We need the floor of a blower's scroll, which carries the motor. Datum: fan axis; z 0 is the tips of four 4.8 mm posts at (26, 22), (-23.5, 28), (-30, -25) and (26, -36.5).

The scroll's 1.5 mm wall stands at z 1.5. Inside it, radii of 33.75, 31.25, 28.75 and 26.25 join (1.25, -35), (-32.5, -1.25), (-1.25, 30), (27.5, 1.25) and (24, -11.9); the duct, blended in by radii of 29.75 and 2.1, ends at x 53, between y -24.8 and 7.3. 2.3 mm screws run through both into the posts.

The motor hangs below: 24.4 across, 18.4 long, nose 6.4 x 1.7, two M2 holes 16 apart, pan heads 1.6 high. Its shaft's end, 9.4 above its face, belongs at z 7.1. The impeller's 50 mm disc runs at z 2.2, its 5 mm hub at 0.7. The robot's floor is at z -21.7.

4 N mm at stall. 300,000 a year.

The shaft's end fixes the motor's face at 7.1 - 9.4 = -2.3. So the middle of the plate is a cup that sinks 2.3 mm below the rest, with a 2 mm floor for the motor's screws. Their heads end at -0.3 + 1.6 = 1.3, which leaves 0.9 mm under the impeller. On a flat plate they would stand at 3.1 and hit it. The motor's far end comes to z -20.7, 1 mm above the robot's floor. A 6.5 mm hole centres its nose.

The plate is 1.5 mm thick and follows the outside of the scroll's wall. A lip, 1 mm high and 1 mm wide, fits inside that wall with 0.15 mm of play, which places the scroll and lengthens the way for leaking air.

Four ears have cups that drop 1 mm over the posts, so the plate finds its place before any screw goes in. The part is moulded in ABS, in a straight-pull mould.

The model, in build123d:

```python
"""Scroll plate."""

from math import copysign, cos, radians, sin, tan
from build123d import *

THIN = 1.5
DRAFT, FINE = 1, 0.5  # degrees, on walls and on ribs and bores
PLAY, LEAD = 0.2, 0.3  # running clearance and lead-in chamfer
R_SKIRT = 115.5
SCREW = 2.3
BOSS_D, EAR_D, NEST = 4.8, 7.4, 1  # a boss nests so deep in its ear
FAN_X = 55
VOLUTE_R, VOLUTE_STEP, TONGUE_ANGLE, OUTLET_X, OUTLET_Y = 33.75, 1.25, 30, 108, (-24, 10)
FAN_POSTS = ((26, 22), (-23.5, 28), (-30, -25), (26, -36.5))
SCROLL_H = 9.5
FAN_MOTOR_NOSE = 6.4
FAN_MOTOR_HOLES = 16
MOTOR_SINK = 2.3
MOTOR_SEAT_T = 2


def polar(radius, angle):
    return (radius * cos(radians(angle)), radius * sin(radians(angle)))


def outline(corners):
    """A sketch through corners; a third number rounds that corner."""
    with BuildSketch() as sketch:
        with BuildLine():
            Polyline([c[:2] for c in corners], close=True)
        make_face()
        for corner in (c for c in corners if len(c) == 3):
            fillet(sketch.vertices().sort_by_distance((*corner[:2], 0))[0], corner[2])
    return sketch.sketch


def oblong(length, width, radius=0, x=0, y=0):
    with BuildSketch() as sketch:
        with Locations((x, y)):
            RectangleRounded(length, width, radius) if radius else Rectangle(length, width)
    return sketch.sketch


def pad(sketch, z0, z1, draft=DRAFT, mode=Mode.ADD):
    """Extrudes a sketch from z0 to z1. It narrows on the way by its draft, or widens if that is negative."""
    prisms = [Solid.extrude(Pos(Z=z0) * face, (0, 0, z1 - z0)) for face in sketch.faces()]
    if draft:
        neutral = Plane((0, 0, z0), z_dir=(0, 0, copysign(1, z1 - z0)))
        prisms = [p.draft([f for f in p.faces() if abs(f.normal_at().Z) < 0.5], neutral, draft) for p in prisms]
    add(prisms, mode=mode)


def block(x0, x1, y0, y1, z0, z1, draft=FINE, mode=Mode.ADD):
    pad(oblong(abs(x1 - x0), abs(y1 - y0), 0, (x0 + x1) / 2, (y0 + y1) / 2), z0, z1, draft, mode)


def turned(profile, mode=Mode.ADD):
    """Revolves a profile of (radius, z) about the z axis."""
    add(Solid.revolve(Plane.XZ * outline(profile).face(), 360, Axis.Z), mode=mode)


def post(d, tip, root, draft=FINE, lead=0, mode=Mode.ADD):
    """A round post, d across at its tip."""
    foot, way = d / 2 + abs(root - tip) * tan(radians(draft)), copysign(1, root - tip)
    end = [(d / 2 - lead, tip), (d / 2, tip + way * lead)] if lead else [(d / 2, tip)]
    turned([(0, tip), *end, (foot, root), (0, root)], mode)


def hole(d, mouth, end, draft=0, lead=0):
    """A round hole, d across at its mouth."""
    far, way = d / 2 - abs(end - mouth) * tan(radians(draft)), copysign(1, end - mouth)
    start = [(d / 2 + lead, mouth), (d / 2, mouth + way * lead)] if lead else [(d / 2, mouth)]
    turned([(0, mouth), *start, (far, end), (0, end)], Mode.SUBTRACT)


def volute(grow=0):
    """The air space of the scroll and its duct: a four-centre spiral. It runs on past the outlet."""
    e, r = VOLUTE_STEP, VOLUTE_R
    spiral = [Vector(e, -e - r), Vector(e - r, -e), Vector(-e, r - 3 * e), Vector(r - 5 * e, e), Vector(e, e) + Vector(polar(r - 6 * e, -TONGUE_ANGLE))]
    left, right = (Vector(OUTLET_X - FAN_X + 4, y) for y in OUTLET_Y)
    with BuildSketch() as sketch:
        with BuildLine():
            for k in range(4):
                RadiusArc(spiral[k], spiral[k + 1], r - 2 * k * e)
            Polyline(spiral[4], right, left, spiral[0])
        make_face()
        fillet(sketch.vertices().sort_by_distance(spiral[0])[0], r - 4)
        fillet(sketch.vertices().sort_by_distance(spiral[4])[0], THIN + 0.6)
        if grow:
            offset(amount=grow)
    return sketch.sketch


def ears(points, towards, reach, width=EAR_D):
    """Screw ears that reach from their points toward a housing."""
    with BuildSketch() as sketch:
        for point, toward in zip(points, towards):
            way = (Vector(toward) - Vector(point)).normalized()
            SlotCenterPoint(Vector(point) + way * reach / 2, point, width)
    return sketch.sketch


FAN_EAR_AIMS = [(0, 0)] * 3 + [(FAN_POSTS[3][0] - 7, 0)]


def outlet():
    """All that lies past the end of the duct."""
    with BuildPart() as past:
        block(OUTLET_X - FAN_X, R_SKIRT, -R_SKIRT, R_SKIRT, 0, 2 * SCROLL_H, -DRAFT)
    return past.part


sink = FAN_MOTOR_HOLES + 7
with BuildPart() as plate:
    pad(volute(THIN), 0, THIN, 0)
    pad(ears(FAN_POSTS, FAN_EAR_AIMS, 6), 0, THIN, 0)
    # lip inside the scroll's wall
    pad(volute(-0.15), THIN, THIN + 1, 0)
    pad(volute(-0.15 - 1), THIN, THIN + 1, 0, Mode.SUBTRACT)
    add(outlet(), mode=Mode.SUBTRACT)
    with Locations(*FAN_POSTS):
        post(EAR_D - PLAY, -NEST, 0, 0)
        hole(BOSS_D + PLAY, -NEST, 0)
        hole(SCREW + 0.3, 0, THIN)
    # the motor's seat is sunk, so that its screws clear the impeller
    post(sink + 2 * THIN, -MOTOR_SINK, 0, 0)
    hole(sink, THIN, MOTOR_SEAT_T - MOTOR_SINK)
    hole(FAN_MOTOR_NOSE + 0.1, -MOTOR_SINK, 0, lead=LEAD)
    with GridLocations(1, FAN_MOTOR_HOLES, 1, 2):
        hole(2.2, -MOTOR_SINK, 0)

result = plate.part
```
